- Lower half of a tilting camera head, and its hinge. Travel: 15° down to 105° up, with hard stops just beyond.
- Datum: tilt axis. With the head level, z points into the head, 35° forward of plumb; y to the tail, x left (mm).
- Neck: 25.4 wide, round top of radius 10.9 about the axis; its back leans 17° and passes 5.7 behind the axis.
- Right: bush 18.5 across, x −13 to −17.2. Left: on the servo's hub, whose screw ends at x 19.9, a clutch ring 18.4 across, x 14.5 to 17.4, lifting to 18.0 over the hub's teeth, with two opposed grooves 3.2 wide and 1 deep, one for the cap's key. Both sit on the neck before the head.
- Cap over both: seat z 11.3, 1.7 mm screws at x ±15.4, y −13.2 and 12.4. Its saddles over bush and ring lie at x ±16 and reach to y ±7.5.
- Hood: 53 wide; 1.7 mm screws at (±21, −20.2), seat z 14.3. Level, the seam passes 34 ahead and 6 below, 18 ahead and 15 above, 14 behind and 27 above.
- Harness: 1.5 across, out of the neck's hollow pivot on the right, then up at x −21.2, where the base grips it.
- A hand puts 0.26 N m through the ring.
- 20,000 a year.

Bush and clutch ring are already on the neck when the head arrives, so the hinge must open toward them. The base has a drum, 22 mm across and 43 mm long, with a trough that is open on its inner side. The base comes up from below, and the cap closes the trough. Its wall is 1.65 mm round a bore of 9.35 mm radius.

A key in the trough holds the ring. With a second key in the cap, 0.26 N m at about 8.8 mm puts 15 N on each.

A slot 25.8 mm wide clears the neck by 0.2 mm each side. A wall round it meets the cap, but stops at the trough. There, two gaps on each side between the cap's saddles and the screw bosses, 3.8 and 3 mm wide and over 5 mm high, let dust through to the boards. Bush and ring pass there on their way into the trough, so the base can't fill them. The cap's designer is asked for a 1.2 mm rib across each gap, from saddle to boss, shaped to end 0.2 mm from boss, bush, ring and belly. The base keeps that space free. The cap still lacks these ribs, and needs them before it is made. The slot's front edge is the lower stop. Its rear wall runs on outside as a lip 22 mm wide, which lands flat on the neck's back at 108°.

ABS is injection moulded. Slot, screw wells and bosses all point along z, so one opening direction frees them.

CAD program (build123d, mm):

```python
"""Head base, drawn in its place on the robot with the head level: z up from the ground, y to the rear, x left.

The tilt axis lies at y 14.5, z 65; the plane HINGE is the brief's datum.
"""

import functools
import math
from build123d import *

UP = (0, 0, 1)
DOWN = (0, 0, -1)
LEFT = (1, 0, 0)
RIGHT = (-1, 0, 0)
SIDES = (1, -1)  # left and right
DRAFT, BOSS_DRAFT = 0.75, 1.25  # degrees on ribs and wells, and on screw bosses
RIB = 1.2
PLAY = 0.1  # each side of a piece that is only located
SMALL_PILOT, SMALL_CLEAR, SMALL_BOSS, SMALL_WELL = 1.35, 2, 3.8, 3.5
AXLE_Z = 22
WAIST_R = 13
DECK_Z = AXLE_Z + WAIST_R
SEAT = 1.6
TILT_Y, TILT_Z, TILT_RANGE = 14.5, 65, (-15, 105)
UP_STOP = TILT_RANGE[1] + 3
NECK_HALF = 12.7
FOOT_HALF = 11
NAPE_LEAN = 17
NECK_WALL = 1.6
COLLAR = (7.4, 2.1)
HARNESS_GRIP = 1.3
RING_D = 18.4
RING_PLAY = 0.15
BUSH_X = (13, 17.2)
TROUGH_R, TROUGH_FLARE = RING_D / 2 + RING_PLAY, 4
RING_KEY = (3, 1)
KEY_FLANK = 20
TOOTH_H = 0.7
CLUTCH_WEB = 1.1
CLUTCH_RING_W = 2.9
HEAD_HALF, HEAD_WALL, SIDE_LEAN, HOOD_EDGE, BELLY_EDGE = 26.5, 1.7, (0.6, 1.25), 2.6, 2.2
FACE_Y, FACE_BOW = -29.4, 60
RIDGE_Z, RIDGE_SOFT, ROOF_RISE, ROOF_FALL = 95.7, 8, 4.5, 6
KEEL_Z, KEEL_RISE, BACK_BULGE = 54, 5.4, 4
BROW, CHIN = (9, 4), (10, 4)  # radii in the middle and at the sides
BELLY = [(-40, 59.2), (-24, 59.2), (-14, 59.4), (-2, 62), (9, 67.5), (17.5, 74), (24, 83.5), (27.3, 92.5), (31.5, 104)]  # y, z: the polygon that guides the side's lower edge
SEAM = [(-19.6, 59.4), (-17.7, 61.5), (-16.5, 66), (-14, 71.6), (-9.4, 76.7), (-3.8, 80.3), (2.4, 82.5), (10.6, 83.7), (17.9, 84.8), (22.7, 86.5), (25.9, 88.8), (28.5, 92)]  # y, z: where hood and base meet
DRUM_R, DRUM_HALF, DRUM_EDGE, DRUM_END = 11, 21.5, 0.8, 1.2
BASE_LEAN = 35  # the base leaves its mould, and its screws stand, at this angle from plumb
SLOT_HALF = NECK_HALF + 0.2
SLOT_Y = (-24, DRUM_R + 0.4)
CAP_X = 15.4
CAP_Y = (-13.2, 12.4)
CAP_Z = (11.3, 14.2)
STOP_W = 22
SHROUD_Y = (SLOT_Y[0] - RIB, SLOT_Y[1] + HEAD_WALL)  # the wall round the slot
CAP_SCREWS = [(s * CAP_X, y) for s in SIDES for y in CAP_Y]
HOOD_SCREW = (21, -20.2)
HOOD_SEAT = 14.3
GUIDE = (6, 21)  # in the hinge's frame
HARNESS_X = -21.2


def sin(a):
    return math.sin(math.radians(a))


def cos(a):
    return math.cos(math.radians(a))


def tan(a):
    return math.tan(math.radians(a))


HINGE = Plane((0, TILT_Y, TILT_Z), x_dir=LEFT, z_dir=(0, -sin(BASE_LEAN), cos(BASE_LEAN)))  # y toward the tail, z into the head
TILT_AXIS = Axis((0, TILT_Y, TILT_Z), RIGHT)
NECK_IN = NECK_HALF - NECK_WALL
HUB_AT = NECK_IN + COLLAR[1] + 0.1  # the clutch, from the servo outward
CLUTCH_RING_AT = HUB_AT + CLUTCH_WEB + PLAY
KEY_AT, TROUGH_END = CLUTCH_RING_AT + TOOTH_H + 0.25, CLUTCH_RING_AT + CLUTCH_RING_W + TOOTH_H + 0.4  # the keys clear the hub's teeth, and the ring has room to lift


def pin(at, way, d, length, draft=DRAFT):
    """A round boss or hole, d across at its start, that narrows along its way (widens, if draft is negative)."""
    plane = Plane(at, z_dir=way)
    return Solid.make_cone(d / 2, d / 2 - length * tan(draft), length, plane) if draft else Solid.make_cylinder(d / 2, length, plane)


def pad(at, way, size, length, draft=DRAFT, corner=0):
    """The same with a rectangular section; size[0] lies along x."""
    with BuildPart() as block:
        with BuildSketch(Plane(at, x_dir=LEFT, z_dir=way)):
            RectangleRounded(*size, corner) if corner else Rectangle(*size)
        extrude(amount=length, taper=draft)
    return block.part.solid()


def key(side, start, length, play=0):
    """A tapered key along z, which reaches into the clutch ring at +y (side 1) or -y; with play, its groove."""
    wide, deep = RING_KEY
    half, tip, root = wide / 2 + play / cos(KEY_FLANK), deep - (0 if play else RING_PLAY), 0.5
    with BuildPart() as ridge:
        with BuildSketch(Plane.XY.offset(start).rotated((0, 0, 90 - 90 * side))):
            Polygon(*((s * (half + out * tan(KEY_FLANK)), RING_D / 2 + out) for s, out in ((1, -tip), (1, root), (-1, root), (-1, -tip))), align=None)
        extrude(amount=length)
    return ridge.part


def crown(x):
    """0 on the ridge and the keel, 1 at the sides."""
    return (math.hypot(x, RIDGE_SOFT) - RIDGE_SOFT) / (math.hypot(HEAD_HALF, RIDGE_SOFT) - RIDGE_SOFT)


def aslant(x, inset, rise):
    """An inset measured plumb where the crown slopes."""
    return inset * math.hypot(1, rise * (crown(x + 0.5) - crown(x - 0.5)))


def faired(x, guide, corners=()):
    """A closed section at x: a smooth curve inside its guiding polygon, then straight through the corners."""
    spans = len(guide) - 3
    curve = Edge.make_bspline([(x, *p) for p in guide], [0] * 3 + list(range(spans + 1)) + [spans] * 3, 3)
    rest = [guide[-1], *corners, guide[0]]
    return Wire([curve, *(Edge.make_line((x, *a), (x, *b)) for a, b in zip(rest, rest[1:]))])


def hood_section(x, inset):
    """Chin, face, brow and roof."""
    face = FACE_Y + x * x / (2 * FACE_BOW) + inset * math.hypot(1, x / FACE_BOW)
    low = KEEL_Z + KEEL_RISE * crown(x) + aslant(x, inset, KEEL_RISE)
    brow, chin = (middle + (side - middle) * crown(x) - 0.6 * inset for middle, side in (BROW, CHIN))
    keel = [(y, low - (y - SEAM[0][0]) * tan(1)) for y in (45, 10, face + 1.5 * chin, face + 0.55 * chin)]
    roof = [(y, RIDGE_Z - ROOF_FALL * crown(x) + y * tan(ROOF_RISE) - aslant(x, inset, ROOF_FALL)) for y in (face, face + 0.55 * brow, face + 1.5 * brow, 10, 45)]
    high = roof[0][1]
    return faired(x, keel + [(face, z) for z in (low + 0.55 * chin, low + 1.4 * chin, high - 1.4 * brow, high - 0.55 * brow)] + roof[1:])


def belly_section(x, inset):
    """The underside, which sweeps up to the tail."""
    guide = []
    for k, (y, z) in enumerate(BELLY):
        (y0, z0), (y1, z1) = BELLY[max(k - 1, 0)], BELLY[min(k + 1, len(BELLY) - 1)]
        slope = math.degrees(math.atan2(z1 - z0, y1 - y0))
        out = (1 - crown(x)) * (KEEL_RISE + (BACK_BULGE - KEEL_RISE) * sin(slope)) - aslant(x, inset, KEEL_RISE)
        guide.append((y + out * sin(slope), z - out * cos(slope)))
    return faired(x, guide, [(BELLY[0][0], 115)])


def lofted(section, inset):
    return Solid.make_loft([section(x, inset) for x in range(-28, 29, 4)])


def side_plane(side, inset):
    """The head's flat side, which leans a little so that both hood and base leave their moulds."""
    return Plane((side * (HEAD_HALF - inset), 0, 75), x_dir=(side * tan(SIDE_LEAN[0]), 1, 0), z_dir=(side, -tan(SIDE_LEAN[0]), -tan(SIDE_LEAN[1])))


@functools.cache
def head_body(section, inset):
    """The hood's or the base's solid form between the two sides, with its edges rounded."""
    radius = (HOOD_EDGE if section is hood_section else BELLY_EDGE) - inset
    with BuildPart() as body:
        add(lofted(section, inset))
        for side in SIDES:
            split(bisect_by=side_plane(side, inset), keep=Keep.BOTTOM)
        sides = body.faces().filter_by(GeomType.PLANE).filter_by(lambda f: abs(f.normal_at().X) > 0.9)
        fillet([face.edges().sort_by(SortBy.LENGTH)[-1] for face in sides], max(radius, 0.5))
    return body.part


def behind_seam(ahead=0):
    """All that lies behind and below the S-shaped seam."""
    with BuildPart() as region:
        with BuildSketch(Plane.YZ):
            with BuildLine():
                Spline(*SEAM)
                Polyline(SEAM[-1], (70, SEAM[-1][1] + 8), (70, 20), (SEAM[0][0] - 0.2, 20), SEAM[0])
            make_face()
        extrude(amount=50, both=True)
    return region.part.translate((0, -ahead, ahead))


def below_hood(skin=0):
    """The base ends at the seam on its sides, and under the roof at the tail."""
    under_roof = head_body(hood_section, HEAD_WALL + PLAY + skin) & Solid.make_box(60, 30, 30, Plane((-30, 19, 80)))
    return behind_seam(-skin).fuse(under_roof)


def drum(radius, half, edge=0, flare=DRAFT):
    """A round-bottomed bar along the tilt axis, whose flanks and ends open toward the head."""
    top = 11
    with BuildPart() as bar:
        with BuildSketch(Plane.YZ):
            with BuildLine():
                arc = CenterArc((0, 0), radius, 180 + DRAFT, 180 - 2 * DRAFT)
                Polyline(arc @ 1, (radius / cos(DRAFT) + top * tan(flare), top), (-radius / cos(DRAFT) - top * tan(flare), top), arc @ 0)
            make_face()
        extrude(amount=half + 1, both=True)
        for s in SIDES:
            split(bisect_by=Plane((s * half, 0, 0), z_dir=(s, 0, -tan(DRAFT))), keep=Keep.BOTTOM)
        if edge:
            fillet(bar.edges().filter_by(lambda e: abs(e.center().X) > half - 1 and e.center().Z < top - 1), edge)
    return HINGE * bar.part


def base_openings():
    """What is sunk into the base from outside: the neck's slot and two screw wells."""
    slot = pad((0, sum(SLOT_Y) / 2, CAP_Z[0] + 0.2), DOWN, (2 * SLOT_HALF, SLOT_Y[1] - SLOT_Y[0]), 30, -0.55)
    wells = [pin((s * HOOD_SCREW[0], HOOD_SCREW[1], HOOD_SEAT - SEAT), DOWN, SMALL_WELL, 12, -DRAFT) for s in SIDES]
    return [HINGE * tool for tool in (slot, *wells)]


def cap_pilots():
    return [HINGE * pin((*spot, CAP_Z[0]), DOWN, SMALL_PILOT, 4.85, 0) for spot in CAP_SCREWS]


def up_stop():
    """The slot's rear wall runs on outside the belly, and ends flat on the nape when the head is pushed right back."""
    nape = Plane((0, FOOT_HALF, DECK_Z), x_dir=LEFT, z_dir=(0, cos(NAPE_LEAN), -sin(NAPE_LEAN)))
    lip = HINGE * pad((0, SLOT_Y[1] + HEAD_WALL / 2, 6), DOWN, (STOP_W, HEAD_WALL + 0.2), 12)
    return lip.rotate(TILT_AXIS, UP_STOP).split(nape).rotate(TILT_AXIS, -UP_STOP)


(x, v), wall = HOOD_SCREW, HEAD_HALF - HEAD_WALL
right, left = BUSH_X[1] + 0.2, TROUGH_END
with BuildPart() as fittings:
    add(HINGE * pad((0, sum(SHROUD_Y) / 2, CAP_Z[0]), DOWN, (2 * (SLOT_HALF + RIB), SHROUD_Y[1] - SHROUD_Y[0]), 12, -DRAFT, 1))  # the wall round the slot; the next line opens it over the trough, where the cap's saddles and ribs are to shut it
    add(HINGE * pad((0, sum(CAP_Y) / 2, CAP_Z[0]), DOWN, (2 * DRUM_HALF, CAP_Y[1] - CAP_Y[0] - 2), 14), mode=Mode.SUBTRACT)
    add([HINGE * pin((*spot, CAP_Z[0]), DOWN, SMALL_BOSS, 12, -BOSS_DRAFT) for spot in CAP_SCREWS])
    add([HINGE * pin((s * x, v, HOOD_SEAT), DOWN, SMALL_WELL + 2.2, 10, -DRAFT) for s in SIDES])
    add([HINGE * pad((s * (x + 3), v, HOOD_SEAT - 0.5), DOWN, (6, RIB), 10, -DRAFT) for s in SIDES])
    add([HINGE * pad((s * (wall - 0.5), GUIDE[0], GUIDE[1] - 4), DOWN, (2.8, 1), 14, -0.55) for s in SIDES])
    add([HINGE * pad((HARNESS_X - 2, s * (HARNESS_GRIP + 1) / 2, CAP_Z[0] + 1), DOWN, (5.4, 1), 10, -0.55) for s in SIDES])  # they grip the harness
    add(head_body(belly_section, HEAD_WALL / 2), mode=Mode.INTERSECT)
with BuildPart() as base:
    add(head_body(belly_section, 0))
    add(drum(DRUM_R, DRUM_HALF, DRUM_EDGE))
    add(head_body(belly_section, HEAD_WALL), mode=Mode.SUBTRACT)
    add(drum(TROUGH_R, (left + right) / 2, flare=TROUGH_FLARE).translate(((left - right) / 2, 0, 0)), mode=Mode.SUBTRACT)
    add(drum(RING_D / 2 - 0.6, DRUM_HALF - DRUM_END), mode=Mode.SUBTRACT)
    add(below_hood(), mode=Mode.INTERSECT)
    add(fittings.part)
    add(up_stop())
    add(HINGE * (Plane.YZ * key(-1, KEY_AT, TROUGH_END + 0.2 - KEY_AT)))
    add([HINGE * pad((s * (wall - 0.8), GUIDE[0], GUIDE[1] - 4), UP, (2.2, 1), 4) for s in SIDES])  # the ribs' tips centre the hood
    add(base_openings(), mode=Mode.SUBTRACT)
    add(cap_pilots(), mode=Mode.SUBTRACT)
    add([HINGE * pin((s * x, v, HOOD_SEAT), DOWN, SMALL_CLEAR, 3, 0) for s in SIDES], mode=Mode.SUBTRACT)

result = base.part
```
